Fitters reach a cable clip inside a robot's hollow upper arm through a hole of 86 × 62 mm with 10 mm corners. It needs a cover. The hole lies in a raised, machined pad of about 127 × 103 mm, and M4 threads stand at x = ±53, y = ±41 from the common centre. The cover bears no load beyond a knock from a tool, but it faces spatter and dust on a moving arm, so it must sit tight and have no edge that catches sleeves or cables. It is opened perhaps once a year, and is sealed with liquid gasket. Quantity: 400 a year.

With a machined pad and no load, a flat plate does the job; a cast or pressed lid would need a tool and add nothing. I cut it by laser from 2 mm DC01 steel. Steel stands up to spatter better than a plastic cover would, and 2 mm stays flat between the screws on a bead of liquid gasket.

The plate is 122 × 98 mm. It overlaps the hole by 18 mm on every side, which gives the gasket a wide land, and its edge stays about 2.5 mm inside the pad's, so nothing overhangs to catch a sleeve. Corners of 7 mm radius serve the same end. Four 4.5 mm holes lie 8 mm in from the edges. The plate is deburred and powder coated.

The model, in FreeCAD:

```python
"""Arm hatch."""

import FreeCAD as App
import Part
from FreeCAD import Vector

CLEARANCE = {3: 3.4, 4: 4.5, 5: 5.5, 6: 6.6, 8: 9, 10: 11, 16: 18}
SHEET = 2
HATCH = (122, 98)


def corners(size, inset=0):
    return [(i * (size[0] / 2 - inset), j * (size[1] / 2 - inset)) for i in (-1, 1) for j in (-1, 1)]


def plate(size, r, thickness, holes=()):
    """A flat blank on z = 0; holes are (x, y, d)."""
    blank = Part.makeBox(size[0], size[1], thickness, Vector(-size[0] / 2, -size[1] / 2, 0))
    upright = [e for e in blank.Edges if e.BoundBox.ZLength > thickness / 2]
    blank = blank.makeFillet(r, upright)
    for x, y, d in holes:
        blank = blank.cut(Part.makeCylinder(d / 2, thickness + 2, Vector(x, y, -1)))
    return blank


def make_arm_hatch():
    return plate(HATCH, 7, SHEET, [(x, y, CLEARANCE[4]) for x, y in corners(HATCH, 8)])


result = make_arm_hatch()
Part.show(result)
```
